Two ball valves control the oil feed in our vacuum pump, and each needs a plug that closes its drilling, seats its spring and stops its ball. One design must serve both: 4,000 a year.

Measure from the ball's seat, along the drilling. A 5.5 mm rubber ball rests on a 4 mm port, with its top at 4.6 mm; it may lift 1.5 mm. The springs are 4.6 and 4.4 mm outside, both 3.7 mm inside, and push with 1.9 and 0.6 N. Their outer ends must sit at 15 mm. The bore round them is 6.8 mm. From 15 to 24 mm the iron cover is threaded M8, and at 26 mm there is a spotface at the bottom of a 14 mm counterbore. A copper sealing ring, 8 × 11.5 × 1 mm, lies on it.

The oil is hot and can hold some water. In use it stands at up to 0.5 bar; at standstill one drilling is under vacuum, and no air may leak in.

Everything here is round about one axis, so the plug is turned from bar. 303 stainless cuts freely and stands water in the oil.

The head is 12 mm across, which covers the 11.5 mm copper ring and clears the counterbore by 1 mm all round. No spanner fits in there, so a slot 1.5 mm wide and deep takes a screwdriver. The ring, squeezed under the head, does the sealing; the M8 thread only has to pull.

With the ring in place the head seats at 27 mm. A shoulder 12 mm below it therefore holds the spring's end at 15 mm. The shoulder is 5.6 mm across, wider than either spring and clear of the 6.8 mm bore.

From there a 3.4 mm pin runs 8.9 mm down inside the spring and ends 1.5 mm above the shut ball, as its stop. It also guides the spring with 0.15 mm a side. The bore alone would let the spring lean, as it leaves 1.1 mm or more all round.

The part in build123d (millimetres):

```python
"""Valve plug.

z = 0 is the head's underside, 27 mm from the ball's seat; z points out of the drilling, away from the ball.
SPOT_Y and BALL_SEAT are the distances of spotface and seat from the level of the pump's shaft.
"""

from math import sqrt
from build123d import *

SPOT_Y = 34
BALL_SEAT = 8
BALL_D = 5.5
BALL_PORT = 4
PLUG_THREAD = 10
PLUG_STEM = 12
BALL_LIFT = 1.5
CUT = Mode.SUBTRACT
BALL_RISE = sqrt(BALL_D ** 2 - BALL_PORT ** 2) / 2  # of a ball's centre over its seat
PLUG_PIN = SPOT_Y + 1 - PLUG_STEM - BALL_SEAT - BALL_RISE - BALL_D / 2 - BALL_LIFT


def turned(*profile):
    """The outline (r, z) revolved about Z."""
    with BuildPart() as part:
        with BuildSketch(Plane.XZ):
            Polygon(*profile, align=None)
        revolve(axis=Axis.Z)
    return part.part


VALVE_PLUG = [(1.7, -PLUG_STEM - PLUG_PIN), (1.7, -PLUG_STEM), (2.8, -PLUG_STEM), (2.8, -PLUG_THREAD), (3.2, -PLUG_THREAD),
              (4, 0.8 - PLUG_THREAD), (4, 0), (6, 0), (6, 4)]
PLUG_SLOT = 1.5

with BuildPart() as plug:
    add(turned((0, -PLUG_STEM - PLUG_PIN), *VALVE_PLUG, (0, 4)))
    with Locations((0, 0, 4)):
        Box(12, PLUG_SLOT, 2 * PLUG_SLOT, mode=CUT)

result = plug.part
```
